Output of a splash-proof steering servo: 0.98 N m at stall, 49 N side pull at the horn, 30,000 a year. Heights in mm from the lower bearing's underside.
- Lower bearing: 10 outside, 0 to 3; outer ring turns with this part, inner ring stays clear. Upper bearing: 6 bore, 8.5 to 11.5, with a shaft O-ring above, to 12.65.
- Pinion: 12 teeth, module 0.5, 20 degrees, shift +0.4, 11 away, 1.9 to 5.9; backlash 0.04.
- Below 0.2, the case leaves 7.7 radius. Above 5.9, a wheel passes 3.76 from the axis on the pinion's side.
- Stops: case shoulders 95 degrees each way from the side opposite the pinion, hollowed for a 2 mm round at 5.6 radius, from 5.9 up.
- Potentiometer coupler: 6.68 x 4.08, round-ended, 3.2 to 4.7, pressed in, long axis square to the mid-travel direction.
- Horn: 25-tooth spline, 5.9 across, 13.6 to 17.8; M3 x 10 screw.

Teeth, spline, coupler pocket and an off-centre stop would take many cuts from bar, so the part is metal injection moulded in one piece. That also leaves no joint in the torque path.

The 32 teeth are 4 mm wide and start 1.4 mm up. Below them a 13.8 mm hub clears the case, which the 16.6 mm teeth would not. The hub holds the lower bearing in a 10.006 mm recess, and a relief above it frees the inner ring. The shaft's 6.8 mm collar carries the upper bearing and clears the passing wheel.

The stop is a 2 mm pin on the gear's upper face. It takes 0.98 / 0.0056 = 175 N about 1.25 mm above its root, or 280 MPa in bending, and has a 0.4 mm blend there.

The teeth are case-hardened. The 5.99 mm journal and the recess are ground, then nickel plated 3 µm a side against rust. A cone below the spline leads bearing and O-ring on. The M3 thread is 7 mm deep.

CAD program (FreeCAD, mm):

```python
"""Output gear."""

import math
import FreeCAD as App
import Part
from FreeCAD import Vector

DRAFT = 0.5
LEAD_IN = 0.3
MESH_4 = (0.5, 12, 32, 0.4, 0.04)
PRESSURE_ANGLE = 20
TOOTH_BREAK = 0.15
ROOT_BLEND = 0.35  # in modules
SPLINE_TEETH, SPLINE_D, SPLINE_ROOT, SPLINE_LAND = 25, 5.9, 5.35, 0.16  # standard 25-tooth servo spline
SPLINE_Z, SHAFT_TOP = 39, 43.2
HORN_THREAD, HORN_THREAD_DEPTH, HORN_DRILL, HORN_DRILL_DEPTH = 3, 7, 2.5, 8.5  # for an M3 x 10 horn screw
OUTPUT_Z, HUB_D, HUB_HEIGHT, OUTPUT_WIDTH = 25.4, 13.8, 1.4, 4
OUTPUT_TOP = OUTPUT_Z + HUB_HEIGHT + OUTPUT_WIDTH
COLLAR_D, COLLAR_Z = 6.8, 33.9  # the upper bearing stands on it
BEARING = (6, 10, 3)  # MR106ZZ, above and below: bore, outside, width; the lower one takes 140 N at stall, of a static rating of 215
RACE = 0.5
RING_RELIEF = 0.2
NICKEL = 0.003  # a side
JOURNAL_D, RECESS_D = BEARING[0] - 0.01, BEARING[1] + 2 * NICKEL  # as ground: once plated, the rings push on and in without interference
SEAL_CONE = 0.9  # the spline's grooves run out on a 20 degree cone, which leads the bearing and the O-ring onto the journal
STOP_PIN_D, STOP_PIN_HEIGHT, STOP_PIN_RADIUS, STOP_PIN_BLEND = 2, 2.3, 5.6, 0.4  # moulded with the gear
COUPLER_LENGTH = 6.6
COUPLER_WIDTH = 4
COUPLER_HEIGHT = 1.5
COUPLER_Z = OUTPUT_Z + BEARING[2] + RING_RELIEF


def drafted(height, angle=DRAFT):
    return height * math.tan(math.radians(angle))


def turned(outline):
    """A solid of revolution about z through (diameter, z) points."""
    points = [Vector(d / 2, 0, z) for d, z in outline]
    face = Part.Face(Part.makePolygon(points + points[:1]))
    return face.revolve(Vector(0, 0, 0), Vector(0, 0, 1), 360)


def peg(d, root, end):
    """A round peg with a lead-in at its end."""
    way, lead = math.copysign(1, end - root), min(LEAD_IN, d / 5)
    return turned([(0, root), (d, root), (d, end - way * lead), (d - 2 * lead, end), (0, end)])


def wheel_of(mesh):
    return dict(module=mesh[0], teeth=mesh[2], shift=-mesh[3], pressure_angle=PRESSURE_ANGLE, backlash=mesh[4])


def outside(gear):
    return gear["module"] * (gear["teeth"] + 2 + 2 * gear["shift"])


def toothed(module, teeth, shift, pressure_angle, backlash):
    """Involute teeth, the first on +x. They run a little past the blank, which gives the tips."""
    angle, pitch = math.radians(pressure_angle), module * teeth / 2
    base, root, tip = pitch * math.cos(angle), pitch + module * (shift - 1.25), pitch + module * (shift + 1.05)
    involute = lambda a: math.tan(a) - a
    half = lambda r: (module * (math.pi / 2 + 2 * shift * math.tan(angle)) - backlash) / (2 * pitch) + involute(angle) - involute(math.acos(min(base / r, 1)))
    point = lambda r, a: Vector(r * math.cos(a), r * math.sin(a), 0)
    blend, step = ROOT_BLEND * module, 2 * math.pi / teeth
    start, foot = max(base, root + blend), half(root + blend) + 0.8 * blend / root
    edges = []
    for k in range(teeth):
        for side in (-1, 1):
            flank = lambda r: point(r, k * step + side * half(r))
            edges.append(Part.Arc(flank(start), flank((start + tip) / 2), flank(tip)).toShape())
            if start > root + blend:
                edges.append(Part.LineSegment(flank(root + blend), flank(start)).toShape())
            edges.append(Part.Arc(flank(root + blend), point(root + 0.3 * blend, k * step + side * (foot - 0.5 * blend / root)), point(root, k * step + side * foot)).toShape())
        edges.append(Part.Arc(*[point(tip, k * step + side * half(tip)) for side in (-1, 0, 1)]).toShape())
        edges.append(Part.Arc(*[point(root, a) for a in (k * step + foot, (k + 0.5) * step, (k + 1) * step - foot)]).toShape())
    return Part.Face(Part.Wire(Part.sortEdges(edges)[0]))


def spline():
    """The serrated end of the output shaft, parallel over its length, at its height above the hub's underside."""
    pitch, foot, top = 360 / SPLINE_TEETH, SPLINE_Z - SEAL_CONE - OUTPUT_Z, SHAFT_TOP - OUTPUT_Z
    land = math.degrees(SPLINE_LAND / SPLINE_D)
    tooth = ((SPLINE_ROOT, land - pitch / 2), (SPLINE_D, -land), (SPLINE_D, land), (SPLINE_ROOT, pitch / 2 - land))
    points = []
    for k in range(SPLINE_TEETH):
        for d, turn in tooth:
            a = math.radians(k * pitch + turn)
            points.append(Vector(d / 2 * math.cos(a), d / 2 * math.sin(a), foot))
    end = Part.Face(Part.makePolygon(points + points[:1])).extrude(Vector(0, 0, top - foot))
    return end.common(turned([(0, foot), (SPLINE_D + 1, foot), (SPLINE_D + 1, top - LEAD_IN - 0.5), (SPLINE_D - 2 * LEAD_IN, top), (0, top)]))


def coupler_pocket():
    r, y, z = COUPLER_WIDTH / 2, (COUPLER_LENGTH - COUPLER_WIDTH) / 2, COUPLER_Z - OUTPUT_Z
    slot = Part.Wire([
        Part.Arc(Vector(r, y, z), Vector(0, y + r, z), Vector(-r, y, z)).toShape(),
        Part.LineSegment(Vector(-r, y, z), Vector(-r, -y, z)).toShape(),
        Part.Arc(Vector(-r, -y, z), Vector(0, -y - r, z), Vector(r, -y, z)).toShape(),
        Part.LineSegment(Vector(r, -y, z), Vector(r, y, z)).toShape(),
    ])
    return Part.Face(slot).extrude(Vector(0, 0, COUPLER_HEIGHT))


def output_moulding(stock=0.0):
    """Wheel, stop pin and splined shaft in one piece, with stock a side on its two bearing seats; z = 0 is the underside of its hub."""
    d, c, z = outside(wheel_of(MESH_4)), TOOTH_BREAK, lambda height: height - OUTPUT_Z
    recess, relief, journal = RECESS_D - 2 * stock, BEARING[1] - 2 * RACE, JOURNAL_D + 2 * stock
    top, cone = z(SHAFT_TOP), z(SPLINE_Z) - SEAL_CONE * (journal - SPLINE_ROOT) / (JOURNAL_D - SPLINE_ROOT)
    gear = turned([(0, z(COUPLER_Z)), (relief, z(COUPLER_Z)), (relief, BEARING[2]), (recess, BEARING[2]), (recess, LEAD_IN + stock), (RECESS_D + 2 * LEAD_IN, 0),
                   (HUB_D - 2 * c, 0), (HUB_D, c), (HUB_D, HUB_HEIGHT), (d, HUB_HEIGHT), (d, z(OUTPUT_TOP) - c), (d - 2 * c, z(OUTPUT_TOP)),
                   (COLLAR_D + 2 * STOP_PIN_BLEND, z(OUTPUT_TOP)), (COLLAR_D + 2 * drafted(COLLAR_Z - OUTPUT_TOP), z(OUTPUT_TOP) + STOP_PIN_BLEND), (COLLAR_D, z(COLLAR_Z)),
                   (journal, z(COLLAR_Z)), (journal, cone), (SPLINE_ROOT - 0.02, z(SPLINE_Z)), (0, z(SPLINE_Z))])
    gear = gear.common(toothed(**wheel_of(MESH_4)).extrude(Vector(0, 0, top)))
    pin = peg(STOP_PIN_D, z(OUTPUT_TOP), z(OUTPUT_TOP) + STOP_PIN_HEIGHT)
    gear = gear.fuse(pin.translated(Vector(STOP_PIN_RADIUS, 0, 0))).removeSplitter()
    pin_foot = [e for e in gear.Edges if isinstance(e.Curve, Part.Circle)
                and abs(e.Curve.Radius - STOP_PIN_D / 2) < 0.01
                and e.Curve.Center.distanceToPoint(Vector(STOP_PIN_RADIUS, 0, z(OUTPUT_TOP))) < 0.01]
    gear = gear.makeFillet(STOP_PIN_BLEND, pin_foot)
    gear = gear.fuse(spline()).removeSplitter()
    gear = gear.cut(turned([(0, top), (HORN_THREAD + 2 * LEAD_IN, top), (HORN_DRILL, top - LEAD_IN - (HORN_THREAD - HORN_DRILL) / 2),
                            (HORN_DRILL, top - HORN_DRILL_DEPTH), (0, top - HORN_DRILL_DEPTH - drafted(HORN_DRILL / 2, 31))]))
    return gear.cut(coupler_pocket())


gear = output_moulding()
thread = Part.makeCylinder(HORN_THREAD / 2, HORN_THREAD_DEPTH, Vector(0, 0, SHAFT_TOP - OUTPUT_Z - HORN_THREAD_DEPTH))

result = gear.cut(thread).removeSplitter()
Part.show(result)
```
